In a small remote-controlled car this gear drives the rear axle from a 17-tooth pinion of module 0.5 and 20° pressure angle, its teeth thinned by 0.05 mm, 18.1 mm away (17.95 to 18.26 with all play), which gives up to 2.9 mN·m; the car needs a reduction of about three. From the face of a collar on the axle, the gear's seat is a knurl of 2.35 mm (+0.08/0) for 2.2 mm, then a 2.2 mm land to 3.6 mm, then 2 mm rod, whose far end is knurled to 2.1 mm and must pass through the bore. The pinion's teeth lie from 2 to 8 mm from the collar, the motor mount fills the space above the axle up to 0.3 mm, and a frame member leaves 14.7 mm of radius only between 2.5 and 7.5 mm; 20,000 a year run dry and open.

Fifty-five teeth give 3.24:1 and a nominal centre distance of 18.0 mm, just under the real one. The tip radius is 14.25 mm, inside the 14.7 mm allowed. Each tooth is thinned by 0.05 mm, so the mesh would bind only at 17.86 mm.

The tooth force is small, 2.9/4.25 = 0.7 N, so a 2 mm face is plenty. A hub 4 mm long puts the teeth 4 to 6 mm from the collar: clear of the motor mount, in the free part of the frame member, and in the middle of the pinion.

Acetal runs dry against a plastic pinion and keeps its grip on a knurl. The bore is 2.25 mm ± 0.05. It passes the rod's 2.1 mm knurl freely, and is 0.05 to 0.23 mm tight on its own. Teeth, hub and bore are all formed in one half of the mould, which keeps them in line.

The model, in CadQuery:

```python
"""Axle gear. It goes on hub first, up to the axle's collar. z = 0 is the hub side of the teeth, 4 mm from the collar, which lies at -z."""

import math
import cadquery as cq

MODULE, PRESSURE_ANGLE, DEDENDUM, TOOTH_THINNING = 0.5, 20, 1.4, 0.05
GEAR_TEETH = 55
GEAR_W = 2
GEAR_HUB_D = 4.8
GEAR_HUB_L = 4
GEAR_BORE, BORE_LEAD = 2.25, 0.4  # it passes a wheel's knurl freely, and takes about 110 N on its own


def polar(radius, degrees):
    return radius * math.cos(math.radians(degrees)), radius * math.sin(math.radians(degrees))


def turned(points):
    """A body of revolution about z, from (radius, height) corners."""
    return cq.Workplane("XZ").polyline(points).close().revolve(360, (0, 0), (0, 1))


def gear_outline(teeth):
    """Involute teeth with rounded roots; one tooth points along +x."""
    alpha, pitch_r = math.radians(PRESSURE_ANGLE), MODULE * teeth / 2
    base_r, tip_r, root_r = pitch_r * math.cos(alpha), pitch_r + MODULE, pitch_r - DEDENDUM * MODULE
    thickness = MODULE * math.pi / 2 - TOOTH_THINNING

    def half_angle(r):
        a = math.acos(base_r / r)
        return math.degrees(thickness / (2 * pitch_r) + math.tan(alpha) - alpha - math.tan(a) + a)

    foot_r, step = max(base_r + 0.01, root_r + 0.25 * MODULE), 360 / teeth
    middle_r = (foot_r + tip_r) / 2
    foot, middle, tip = (half_angle(r) for r in (foot_r, middle_r, tip_r))

    outline = cq.Workplane("XY").moveTo(*polar(foot_r, -foot))
    for k in range(teeth):
        a = k * step
        outline = (
            outline.threePointArc(polar(middle_r, a - middle), polar(tip_r, a - tip))
            .lineTo(*polar(tip_r, a + tip))
            .threePointArc(polar(middle_r, a + middle), polar(foot_r, a + foot))
            .threePointArc(polar(root_r, a + step / 2), polar(foot_r, a + step - foot))
        )
    return outline.close()


r = GEAR_BORE / 2
hub = turned([(0, -GEAR_HUB_L), (GEAR_HUB_D / 2 - 0.1, -GEAR_HUB_L), (GEAR_HUB_D / 2, 0), (0, 0)])
bore = turned([(0, -GEAR_HUB_L), (r + 0.3, -GEAR_HUB_L), (r, BORE_LEAD - GEAR_HUB_L), (r, GEAR_W), (0, GEAR_W)])

result = gear_outline(GEAR_TEETH).extrude(GEAR_W).union(hub).cut(bore)
```
